- Joins a drone's landing leg to its skid; four per aircraft, 800 a year.
- Datum: the skid's axis, along y, with the leg rising along z.
- Skid: 13 mm aluminium tube, wall 0.8 mm, slid through from the end. It has a 3.2 mm cross hole along x for an M3 x 20 screw.
- Leg: 20 mm tube, wall 1 mm, cut square at z = 12 and bonded on.
- Load: 320 N up in a hard landing. If the skid catches, half of that also pulls sideways at the ground, 8 mm below the skid's axis.
- Wet grass, grit and stones.

The leg is bonded, so it needs a long plug inside the tube and a square shoulder under it. The plug is 17.7 mm across and 20 mm long, which leaves 0.15 mm for adhesive in the 18 mm bore. The shoulder is a 20 mm block, as wide as the leg, so the 320 N goes straight into the tube's end.

Sideways, 160 N acts 20 mm below the plug's root: 3.2 N m, or 12 MPa in a plug bored out to 15 mm. The bore saves weight and stops 3.4 mm above the skid's hole.

For the skid a sleeve 40 mm long spreads the load on its thin wall. The hole is 13.1 mm, chamfered at both ends. The cross screw has a clearance hole on one side and a thread on the other, so it needs no nut in the grass. I mill the part from 6061 and anodise it.

The part in build123d (millimetres):

```python
"""Skid tee. The skid passes along y; the leg is bonded over the plug on top."""

from build123d import *

GLUE_GAP = 0.3
LEAD_IN = 0.5
CLEAR = {2: 2.4, 2.5: 2.9, 3: 3.4, 4: 4.5}  # clearance holes
SKID_D = 13
LEG_D = 20
LEG_WALL = 1
TEE_W, TEE_TOP, TEE_SLEEVE_D, TEE_SLEEVE_L, TEE_PLUG_L, TEE_BORE = 20, 12, 15, 40, 20, 15
TEE_SKID_BORE, TEE_LEAD_IN, TEE_FLOOR = SKID_D + 0.1, 0.3, TEE_TOP - 2


def outline(points, radius=0):
    """A polygon with rounded corners; a point's third number is its own radius."""
    with BuildSketch(mode=Mode.PRIVATE) as plan:
        with BuildLine():
            Polyline([p[:2] for p in points], close=True)
        make_face()
        for p in points:
            if corner := p[2] if len(p) > 2 else radius:
                fillet(plan.vertices().sort_by_distance((*p[:2], 0))[0], corner)
    return plan.sketch


def section(outside, inside, axis="Z"):
    """The half section of a round piece. Both contours are (diameter, position) and run the same way."""
    points = [(d / 2, at) for d, at in outside + inside[::-1]]
    return Face(Wire.make_polygon([(r, 0, at) if axis == "Z" else (at, r, 0) for r, at in points]))


def rod(d, start, end):
    return Solid.make_cylinder(d / 2, abs(end - start), Plane.XY.offset(min(start, end)))


def bore(d, length, lead_in):
    """A through hole about the origin, along z, with a chamfer at each end."""
    half = [(d + 2 * lead_in, length / 2), (d, length / 2 - lead_in)]
    return Solid.revolve(section(half + [(size, -at) for size, at in half[::-1]], [(0, length / 2), (0, -length / 2)]), 360, Axis.Z)


TEE_PLUG_D = LEG_D - 2 * LEG_WALL - GLUE_GAP


def tee_block(top=TEE_TOP):
    low = -TEE_SLEEVE_D / 2
    return outline([(-TEE_W / 2, low, 6.5), (TEE_W / 2, low, 6.5), (TEE_W / 2, top, 0), (-TEE_W / 2, top, 0)])


block = Plane.XZ * tee_block()
with BuildPart() as tee:
    extrude(block, TEE_W / 2, both=True)
    Cylinder(TEE_SLEEVE_D / 2 - 0.1, TEE_SLEEVE_L, rotation=(90, 0, 0))
    add(rod(TEE_PLUG_D, TEE_TOP, TEE_TOP + TEE_PLUG_L))
    chamfer(tee.edges().sort_by(Axis.Z)[-1], LEAD_IN)
    add(rod(TEE_BORE, TEE_FLOOR, TEE_TOP + TEE_PLUG_L), mode=Mode.SUBTRACT)
    add(bore(TEE_SKID_BORE, TEE_SLEEVE_L, TEE_LEAD_IN), rotation=(90, 0, 0), mode=Mode.SUBTRACT)
    with Locations(Rot(Y=90)):
        add([rod(CLEAR[3], -TEE_W, 0), rod(3, 0, TEE_W)], mode=Mode.SUBTRACT)

result = tee.part
```
